- The head of a soft octopus swimmer, recognisable as one with two eyes. It also sets how the robot floats.
- Datum: the body's flat top face, z upward.
- Body: bonding face at z 0, 52 mm across.
- A closure plate, 42 mm across and 1.2 mm thick, stands on the same face and must be covered.
- A tracking ball sits on top: 8 mm across, centre at z 38.3. Its 3 mm stem ends at z 27 in a barb 4 mm wide and 2 mm long.
- Must enclose at least 2.5 ml of air, and allow water to be let in by needle for trimming.
- Fresh water, handled by students, nothing rigid.
- 5 a year.

Silicone of 40 Shore A bonds to the silicone body with wet silicone and survives handling. The head is a dome 34 mm high with three skirt ridges and an eye in relief on each of two opposite sides.

A tapered hollow, 17 mm across at the plate and 9 mm at its top, rises to z 22 and holds about 2.8 ml. The stem's hole is 7 mm deep and ends 5 mm above that hollow. A needle can pass through the hole's floor, and the marker then covers the place. The hole widens near its floor to catch the barb.

A 42.3 mm recess fits over the closure plate and centres the head. It leaves a bonding ring 4.8 mm wide. The mould fills through the bonding face, where the gate is hidden, and the dome strips out of a one-piece cavity, so it shows no seam.

The model, in build123d:

```python
"""Head. Here z = 0 is the body's base, 19 mm below the face that the head is bonded to."""

import math
from build123d import *

BOND = 0.15  # room a side round the closure plate and round the stem's barb
BODY_H = 53
SEAM_D, SEAM_Z = 52, 19  # where the head sits on the body
RIDGES = [(23, 22), (20.5, 26), (18.8, 30)]  # (r, z) of the creases between the skirt's ridges
RIDGE_RISE = 0.3
DOME = [(17.9, 33.5), (16.6, 38), (14.7, 43), (11.9, 47.3), (7.3, 51.2)]  # (r, z)
FLOAT_D, FLOAT_TOP_D, FLOAT_TOP = 17, 9, 41
EYE_AT, EYE_Z = 90, 40  # degrees from +x
EYE_D, EYE_BALL_D, EYE_RISE = 10, 5.5, 1
RELIEF_D, RELIEF_SUNK = 1.8, 0.2
BROW = [(24, 33.5), (29, 36.5), (35, 39.5), (43, 42.5), (52, 45)]  # (degrees from the eye, z)
LID = [(degrees, 33.6) for degrees in (-17, -9, 0, 9, 17)]
CLOSURE_T = 1.2
TOP_CLOSURE_D = 42
STEM_D, STEM_L = 3, 7
BARB_D, BARB_L = 4, 2
ON_FLOOR = (Align.CENTER, Align.CENTER, Align.MIN)


def on_dome(degrees, z, sunk=0):
    """A point on the head, so many degrees round from +x."""
    rows = [RIDGES[-1], *DOME]
    (r0, z0), (r1, z1) = next(pair for pair in zip(rows, rows[1:]) if pair[1][1] >= z)
    r = r0 + (r1 - r0) * (z - z0) / (z1 - z0) - sunk
    return Vector(r * math.cos(math.radians(degrees)), r * math.sin(math.radians(degrees)), z)


def eye():
    """The relief of one eye, on the +x side: a ball in a ring, a lid below and a slanting brow on each side."""
    lean = (on_dome(0, EYE_Z + 2) - on_dome(0, EYE_Z - 2)).normalized()
    seat = Plane(on_dome(0, EYE_Z), x_dir=lean, z_dir=(lean.Z, 0, -lean.X))
    with BuildPart(mode=Mode.PRIVATE) as part:
        with BuildSketch(Plane(seat.origin, x_dir=seat.x_dir, z_dir=-seat.y_dir)):
            with BuildLine():
                ball = RadiusArc((0, EYE_RISE), (EYE_BALL_D / 2, 0.2), EYE_BALL_D)
                ring = SagittaArc(ball @ 1, (EYE_D / 2, -1), RELIEF_D / 2)
                Polyline(ring @ 1, (EYE_D / 2 - 1, -2), (0, -2), ball @ 0)
            make_face()
        revolve(axis=Axis(seat.origin, seat.z_dir))
        for ridge in (LID, BROW, [(-degrees, z) for degrees, z in BROW]):
            with BuildLine(mode=Mode.PRIVATE) as path:
                Spline([on_dome(*spot, RELIEF_SUNK if 0 < k < len(ridge) - 1 else RELIEF_D * 0.7) for k, spot in enumerate(ridge)])
            with BuildSketch(Plane(path.line @ 0, z_dir=path.line % 0)):
                Circle(RELIEF_D / 2)
            sweep(path=path.line)
    return part.part


with BuildPart() as part:
    with BuildSketch(Plane.XZ) as profile:
        with BuildLine():
            creases = [(SEAM_D / 2, SEAM_Z), *RIDGES]
            recess = TOP_CLOSURE_D / 2 + BOND
            Polyline((0, BODY_H), (0, FLOAT_TOP), (FLOAT_TOP_D / 2, FLOAT_TOP), (FLOAT_D / 2, SEAM_Z + CLOSURE_T),
                     (recess, SEAM_Z + CLOSURE_T), (recess, SEAM_Z), creases[0])
            for low, high in zip(creases, creases[1:]):
                SagittaArc(low, high, -RIDGE_RISE)
            Spline(creases[-1], *DOME, (0, BODY_H), tangents=[(-0.25, 1), (-1, 0)])
        make_face()
        fillet(profile.vertices().sort_by_distance((FLOAT_TOP_D / 2, FLOAT_TOP))[0], FLOAT_TOP_D / 3)
    revolve(axis=Axis.Z)
    with Locations((0, 0, BODY_H - STEM_L)):
        Cylinder(STEM_D / 2, STEM_L, align=ON_FLOOR, mode=Mode.SUBTRACT)
        Cone(STEM_D / 2 + BOND, BARB_D / 2 + BOND, BARB_L, align=ON_FLOOR, mode=Mode.SUBTRACT)
    relief = eye()
    with PolarLocations(0, 2, start_angle=EYE_AT):
        add(relief)

result = part.part
```
